Please design the lid of a small ABS display case. Datum: centre of the case's rebate floor, z outward.

- Rebate 36.7 × 40.2, corners R2.1, 1.6 deep. Screws of 2 mm at (±16.25, ±18).
- A silicone strip, 1.1 wide and 1.6 high, lies on a step 1.2 below the floor, round a wiring room of 33.5 × 37 whose corners are cut back R3.7 about the screws. The lid keeps the strip from slipping inward.
- The display board lies at z = 0 and is screwed to the lid at (7.4, ±14.4) with 2 × 6 screws. Its LCD reaches z = 4.0.
- A pane of 16 × 31 × 1.2, centred at x = -3.2, shows 14 × 29. A thumb may push it with 50 N.
- Switches reach z = 6.0 at (10.6, ±8.2). A soft pad, 9 × 27 × 0.6, is later moulded into the front over them, with key openings of 6 × 7.6, and is fed from behind.

IP65; 20,000 yearly.

Height comes from what lies beneath. At 6.8 mm the pane's underside is 1.6 mm above the LCD, and 50 N bends the pane about 0.5 mm. The soft pad then clears the switches by 0.2 mm.

The lid is moulded in ABS like the case and cored from its hidden side: 1.5 mm side walls and a 2.3 mm front, which leaves a 1.1 mm ledge under the pane.

A 1.6 mm plate fills the rebate with 0.1 mm of play all round. The raised part is cut back round the corners, so the screws sit on this plate, outside the seal. Below it a tongue, 0.9 thick and 2 deep, stands 0.15 mm off the room's wall and backs the silicone strip.

Two posts, tied to the side walls, take the board's screws in 1.6 mm pilot holes. A 2 mm hole midway between the keys lets the pad be fed from behind, where no mark shows.

CAD program (FreeCAD, mm):

```python
"""Cover."""

import math

import FreeCAD as App
import Part
from FreeCAD import Vector

EDGE = 0.3
BOARD_T = 1.2
CASE_L = 38.5
CASE_W = 42
CASE_R = 3
CASE_WALL = 2.5
POST_R = 3.7
SCREW_X, SCREW_Y = CASE_L / 2 - CASE_R, CASE_W / 2 - CASE_R
CORNERS = [(i * SCREW_X, j * SCREW_Y) for i in (-1, 1) for j in (-1, 1)]
LIP = 0.9
EAR_T = 1.6
TONGUE_PLAY = 0.15
TONGUE_T = 0.9
TONGUE_H = 2
TAP_PILOT = 1.6
TAP_CLEAR = 2.2
BOARD_SCREW_L = 6
COVER_H, COVER_INSET, COVER_WALL, COVER_TOP, SCALLOP_R = 6.8, 2.2, 1.5, 2.3, 3.2
WINDOW_X, WINDOW_L, WINDOW_W, WINDOW_R = -3.2, 14, 29, 1
PANE_T, PANE_LAP = 1.2, 1
KEY_X, KEY_Y = 10.6, 8.2
KEYS = [(KEY_X, -KEY_Y), (KEY_X, KEY_Y)]
KEY_L = 6
KEY_W = 7.6
KEY_R = 2.3
KEY_T = 0.6
KEY_RIM = 1.5
KEY_PEG_D = 2
POSTS = [(7.4, -14.4), (7.4, 14.4)]


def rectangle(length, width, radius, center):
    """A rectangular wire, with rounded corners if it has a radius."""
    x, y = length / 2 - radius, width / 2 - radius
    corners = [center + Vector(i * x, j * y, 0) for i, j in ((1, 1), (-1, 1), (-1, -1), (1, -1))]
    if radius == 0:
        return Part.makePolygon(corners + corners[:1])
    edges = []
    for n, corner in enumerate(corners):
        following = corners[(n + 1) % 4]
        out = (Vector(0, radius, 0), Vector(-radius, 0, 0), Vector(0, -radius, 0), Vector(radius, 0, 0))[n]
        edges.append(Part.makeCircle(radius, corner, Vector(0, 0, 1), 90 * n, 90 * n + 90))
        edges.append(Part.makeLine(corner + out, following + out))
    return Part.Wire(edges)


def block(length, width, radius, height, base, taper=0):
    """A block standing on the point base, narrowing upwards by the taper angle."""
    bottom = rectangle(length, width, radius, base)
    if taper == 0:
        return Part.Face(bottom).extrude(Vector(0, 0, height))
    inset = height * math.tan(math.radians(taper))
    top = rectangle(
        length - 2 * inset,
        width - 2 * inset,
        radius - inset if radius else 0,
        base + Vector(0, 0, height),
    )
    return Part.makeLoft([bottom, top], True, True)


def scalloped(inset, radius, height, z=0, taper=0):
    """The case's outline, inset, with its corners cut back round the cover screws."""
    body = block(CASE_L - 2 * inset, CASE_W - 2 * inset, 0, height, Vector(0, 0, z), taper)
    scallops = [
        block(
            10 + 2 * radius,
            10 + 2 * radius,
            radius,
            height,
            Vector(i * (SCREW_X + 5), j * (SCREW_Y + 5), z),
            -taper,
        )
        for i in (-1, 1)
        for j in (-1, 1)
    ]
    return body.cut(scallops).removeSplitter()


def inside_wall(gap):
    """The outline of the wiring room, less a gap."""
    return scalloped(CASE_WALL + gap, POST_R + gap, TONGUE_H, -TONGUE_H)


cover = block(
    CASE_L - 2 * LIP - 0.2, CASE_W - 2 * LIP - 0.2, CASE_R - LIP - 0.1, EAR_T, Vector(0, 0, 0)
)
cover = cover.fuse(scalloped(COVER_INSET, SCALLOP_R, COVER_H - EAR_T, EAR_T, 1)).removeSplitter()
cover = cover.makeFillet(EDGE, [e for e in cover.Edges if e.CenterOfMass.z > COVER_H - 0.01])

tongue = inside_wall(TONGUE_PLAY).cut(inside_wall(TONGUE_PLAY + TONGUE_T))
cover = cover.fuse(tongue).removeSplitter()
cover = cover.cut(
    scalloped(
        COVER_INSET + COVER_WALL, POST_R + TONGUE_PLAY + TONGUE_T, COVER_H - COVER_TOP, taper=1
    )
)

# posts for the board, tied to the side walls
posts = [
    block(4.4, 5.4, 1, COVER_H - COVER_TOP, Vector(x, y + math.copysign(0.7, y), 0), -1)
    for x, y in POSTS
]
cover = cover.fuse(posts).removeSplitter()

cuts = [
    Part.makeCylinder(TAP_PILOT / 2, BOARD_SCREW_L - BOARD_T + 0.6, Vector(x, y, 0))
    for x, y in POSTS
]

# window, keys and the keypad's peg
z = COVER_H - COVER_TOP
cuts.append(block(WINDOW_L, WINDOW_W, WINDOW_R, COVER_TOP, Vector(WINDOW_X, 0, z)))
cuts += [block(KEY_L, KEY_W, KEY_R, COVER_TOP, Vector(x, y, z)) for x, y in KEYS]
cuts.append(Part.makeCylinder(KEY_PEG_D / 2, COVER_TOP, Vector(KEY_X, 0, z)))

# recesses for the pane and the keypad
cuts.append(
    block(
        WINDOW_L + 2 * PANE_LAP + 0.3,
        WINDOW_W + 2 * PANE_LAP + 0.3,
        1.6,
        PANE_T,
        Vector(WINDOW_X, 0, COVER_H - PANE_T),
    )
)
cuts.append(
    block(
        KEY_L + 2 * KEY_RIM,
        2 * KEY_Y + KEY_W + 2 * KEY_RIM,
        KEY_R + KEY_RIM,
        KEY_T,
        Vector(KEY_X, 0, COVER_H - KEY_T),
    )
)

cuts += [Part.makeCylinder(TAP_CLEAR / 2, EAR_T, Vector(x, y, 0)) for x, y in CORNERS]

for tool in cuts:
    cover = cover.cut(tool)

result = cover.removeSplitter()
Part.show(result)
```
